- What it does: closes the magnetic circuit behind the magnets of an outer-rotor motor, and forms the rotor's visible side.
- Datum: the module's rear face; all heights along the axis.
- Magnets: 42, alternating, with backs at radius 38 mm, from height 14.4 to 26.4. Each pole sends about 38 µWb across the air gap.
- Rotor cap: an aluminium spigot 75.95 mm across, heights 23–30.2, under a 79 mm lip at 30.2. It passes on 2.5 N m at peak.
- Fixed base below: 79 mm rim, top at 12.6. At least 0.3 mm must stay free.
- Room outside: up to 90 mm across.
- Indoors, touched by hand, black like its neighbours.
- Quantity: 1,500 a year.

The flux must return through iron, so this ring is mild steel S235 while the cap that carries it is aluminium.

Half of each pole's flux passes along the wall to the next magnet. With 1.5 mm of steel over the 12 mm magnet length that is 19 µWb / 18 mm² = 1.1 T, which leaves room for leakage before the steel saturates. The outside is then 79 mm, flush with the cap and base.

The ring runs from height 13, 0.4 mm above the base, up to the cap's lip. Its 76 mm bore fits the spigot with 0.05 mm for adhesive. Peak torque is only 2.5 / 0.038 = 66 N at that radius, so no screws are needed.

It is turned inside and out on the end of a tube, which wastes less steel than solid bar, then parted off and faced. Chamfers of 0.3 mm lead the spigot and magnets in. A black electrocoat, about 0.02 mm thick, stops rust. It covers the bore too and would take 0.04 mm of the adhesive's 0.05 mm, so the bore is turned to 76.04 mm and measures 76 mm once coated.

CAD program (OpenSCAD, mm):

```openscad
// Yoke.

$fn = 256;

OUTER_D = 79;
LIP_Z = 30.2;
YOKE_Z = 13;
SEAM_EDGE = 0.1;
LEAD_IN = 0.3;
YOKE_BORE = 76;

// Half of the turned section, as [radius, z] points.
module half_section() {
    polygon([
        [YOKE_BORE / 2, YOKE_Z + LEAD_IN],
        [YOKE_BORE / 2 + LEAD_IN, YOKE_Z],
        [OUTER_D / 2 - SEAM_EDGE, YOKE_Z],
        [OUTER_D / 2, YOKE_Z + SEAM_EDGE],
        [OUTER_D / 2, LIP_Z - SEAM_EDGE],
        [OUTER_D / 2 - SEAM_EDGE, LIP_Z],
        [YOKE_BORE / 2 + LEAD_IN, LIP_Z],
        [YOKE_BORE / 2, LIP_Z - LEAD_IN]
    ]);
}

module yoke() {
    rotate_extrude() half_section();
}

yoke();
```
